A radio receiver board lies in a shallow open box on a model kart, and something has to keep it there when the kart hits a table leg. The board weighs about 1 g.

Datum: midway between two screw ears at the ends of the box, on their rear faces; v runs up the box. The ears have 1.3 mm holes for M1.6 screws at v = ±13.3. The board is 18 mm long, 11.6 mm wide and 0.8 mm thick, centred at v = 2.5, with its back 3.4 mm inside the datum plane. The box slopes, so the board wants to slide toward its lower end.

Four sockets stand on the board's back, in two columns with a 2.4 mm gap up the middle. They stick out past the ears, and two of them take plugs, which are fitted first. 200 a year.

The only free way across the board is the 2.4 mm gap between the sockets. The strap is a bar 1.8 mm wide and 0.8 mm thick from ear to ear, which passes between the two columns of sockets. It widens to 3.4 mm eyes with 1.8 mm holes at the screws.

The board lies 3.4 mm below the ears, so a rib 1.2 mm wide reaches down to it along nearly its whole length. The rib also stiffens a bar that would otherwise be a thin strip 26.6 mm long.

At the lower end the rib steps down past the board's edge, 0.1 mm clear of it. That stops the board sliding without another piece.

It prints in PLA, flat, with the rib upward, so there is nothing to support and the bar's beads can run from screw to screw.

CAD program (build123d, mm):

```python
"""Receiver strap. Spans the box's ears; its rib holds the receiver against the box's floor.
Origin: midway between the screws on the strap's outer face, 0.8 mm behind the brief's datum; y is v, and z runs into the box."""

import math
from build123d import *

CLEAR_D = 1.8
EYE_D = 3.4
EAR_V, EAR_L = 13.3, 6.2
STRAP_W, STRAP_T, STRAP_RIB_W = 1.8, 0.8, 1.2
RECEIVER_SIZE, RECEIVER_V, RECEIVER_AT = (11.6, 18, 0.8), 2.5, -2.8
SIDES = (1, -1)                     # upper, lower ear


def strip(points, width, radius=0):
    """A round-ended bar along points, bent to radius at the corners."""
    if not radius:
        a, b = (Vector(p) for p in points)
        bar = SlotCenterToCenter((b - a).length, width, rotation=math.degrees(math.atan2(b.Y - a.Y, b.X - a.X)), mode=Mode.PRIVATE)
        return bar.face().moved(Location((a + b) / 2))
    with BuildLine(mode=Mode.PRIVATE) as path:
        FilletPolyline(*points, radius=radius)
    face = Face(path.wire().offset_2d(width / 2))
    return face if face.normal_at().Z > 0 else -face


def panel(xs, ys, radius=0, mode=Mode.ADD):
    """A rectangle between two x and two y, in the current sketch."""
    size = abs(xs[1] - xs[0]), abs(ys[1] - ys[0])
    with BuildSketch(mode=Mode.PRIVATE) as sketch:
        with Locations((sum(xs) / 2, sum(ys) / 2)):
            RectangleRounded(*size, radius) if radius else Rectangle(*size)
    add(sketch.sketch, mode=mode)


ears = [(0, s * EAR_V) for s in SIDES]
with BuildPart() as strap:
    with BuildSketch():
        add(strip(ears, STRAP_W))
        with Locations(*ears):
            Circle(EYE_D / 2)
            Circle(CLEAR_D / 2, mode=Mode.SUBTRACT)
    extrude(amount=STRAP_T)
    with BuildSketch():
        panel((-STRAP_RIB_W / 2, STRAP_RIB_W / 2), (RECEIVER_V - RECEIVER_SIZE[1] / 2 - 1.3, RECEIVER_V + RECEIVER_SIZE[1] / 2 - 1))
    extrude(amount=STRAP_T + EAR_L + RECEIVER_AT)
    with BuildSketch():             # a stop under the receiver's lower edge
        panel((-STRAP_RIB_W / 2, STRAP_RIB_W / 2), (RECEIVER_V - RECEIVER_SIZE[1] / 2 - 1.3, RECEIVER_V - RECEIVER_SIZE[1] / 2 - 0.1))
    extrude(amount=STRAP_T + EAR_L + RECEIVER_AT + RECEIVER_SIZE[2])

result = strap.part
```
